Each of the twelve stator teeth of a small 200 V motor carries one coil. This part holds the coil and insulates it from the steel. 240,000 are needed a year.
- Tooth: 4 mm wide, 19 mm high along the motor, straight from 15.9 to 22.1 mm from the motor's axis. Teeth stand 30° apart, and the part is pushed on from outside.
- A steel ring, also 19 mm high, then slides over all twelve from the front. Its inner faces lie 22.1 mm from the axis.
- Coil: 96 turns of 0.26 mm enamelled wire, wound in layers before fitting.
- The wire ends go to two 0.64 mm square pins, 4 mm apart and 22.2 mm from the axis. They point rearward into a circuit board that lies 3.5 mm behind the steel.
- Hot resin finally surrounds everything.

Winding before fitting calls for a stiff spool with its own terminals. Glass-filled PBT, injection moulded, suits the number; two slides form the winding room.

The tube's walls are about 0.8 mm. Its bore tapers by 0.6° a side and is wider at the inner end, which meets the tooth first.

The flanges follow the wedge between neighbours. The 30° pitch gives 8.5 mm at the inner flange and 11.4 mm at the outer one, so they are 8.3 and 11.1 mm wide. The room between them is 4.5 mm long and 1.25 to 2.65 mm deep, or 8.8 mm². The copper is 96 × 0.053 = 5.1 mm², a fill of 58 %.

Both flanges stand 3.5 mm past the steel, so the board rests on them. The pin lug is at the rear only, 0.2 mm clear of the steel, because the ring comes from the front. Its holes are drilled 0.8 mm; the pins measure 0.9 mm over corners and grip.

CAD program (CadQuery, mm):

```python
"""Bobbin."""

import math
import cadquery as cq

SHEET = 0.5
SHEETS = 38
STACK = SHEET * SHEETS
TOOTH_W = 4
TOOTH_ROOT = 15.9
TOOTH_END = 22.1
BOBBIN_WALL = 0.8
BOBBIN_PLAY = 0.1
STACK_PLAY = 0.2
BOBBIN_END = 3.5
BOBBIN_L = TOOTH_END - TOOTH_ROOT - BOBBIN_PLAY
BOBBIN_INNER_W, BOBBIN_OUTER_W, LUG_T, LUG_W, TAIL_NOTCH = 8.3, 11.1, 2, 8, 0.5
TUBE_W, TUBE_H = TOOTH_W + 2 * (BOBBIN_PLAY + BOBBIN_WALL), STACK + 2 * (STACK_PLAY + BOBBIN_WALL)
PIN_PITCH = 4
PIN_HOLE = 0.8
PIN_DEPTH = 2.2
PIN_X = BOBBIN_L - BOBBIN_WALL + LUG_T / 2
PIN_Z = STACK / 2 + BOBBIN_END - TAIL_NOTCH - PIN_DEPTH


def tan(degrees):
    return math.tan(math.radians(degrees))


def turned(profile):
    """A solid of revolution from (diameter, z) corners."""
    return (
        cq.Workplane("XZ")
        .polyline([(d / 2, z) for d, z in profile])
        .close()
        .revolve(360, (0, 0, 0), (0, 1, 0))
    )


def drilled(d, depth, point=118):
    """The room of a blind hole that runs down from z = 0 and ends in the drill's point."""
    return turned([(0, 0), (d, 0), (d, -depth), (0, -depth - d / 2 / tan(point / 2))])


def rounded_plate(x, width, height, thickness, radius):
    """A plate with rounded corners that runs out along x."""
    return (
        cq.Workplane("YZ", origin=(x, 0, 0))
        .rect(width, height)
        .extrude(thickness)
        .edges("|X")
        .fillet(radius)
    )


def bobbin_moulding():
    """x runs out along the tooth from its root, 15.9 mm from the motor's axis; z runs along the motor to the rear, from the middle of the steel."""
    height, outer = STACK + 2 * BOBBIN_END, BOBBIN_L - BOBBIN_WALL
    body = rounded_plate(0, TUBE_W, TUBE_H, BOBBIN_L, BOBBIN_WALL)
    for x, width in ((0, BOBBIN_INNER_W), (outer, BOBBIN_OUTER_W)):
        body = body.union(rounded_plate(x, width, height, BOBBIN_WALL, 1))

    lug_top = cq.Workplane("XY", origin=(outer + LUG_T / 2, 0, height / 2))
    lug = lug_top.rect(LUG_T, LUG_W).extrude(-(BOBBIN_END - STACK_PLAY))
    notch = lug_top.rect(LUG_T, PIN_PITCH + 2).extrude(-TAIL_NOTCH)
    bore = (
        cq.Workplane("YZ")
        .rect(TOOTH_W + 2 * BOBBIN_PLAY + 0.06, STACK + 2 * STACK_PLAY + 0.06)
        .extrude(BOBBIN_L, taper=0.6)
    )
    return body.union(lug).cut(notch).cut(bore)


result = bobbin_moulding()
for side in (-1, 1):
    pin_hole = drilled(PIN_HOLE, PIN_DEPTH)
    result = result.cut(pin_hole.translate((PIN_X, side * PIN_PITCH / 2, PIN_Z + PIN_DEPTH)))
```
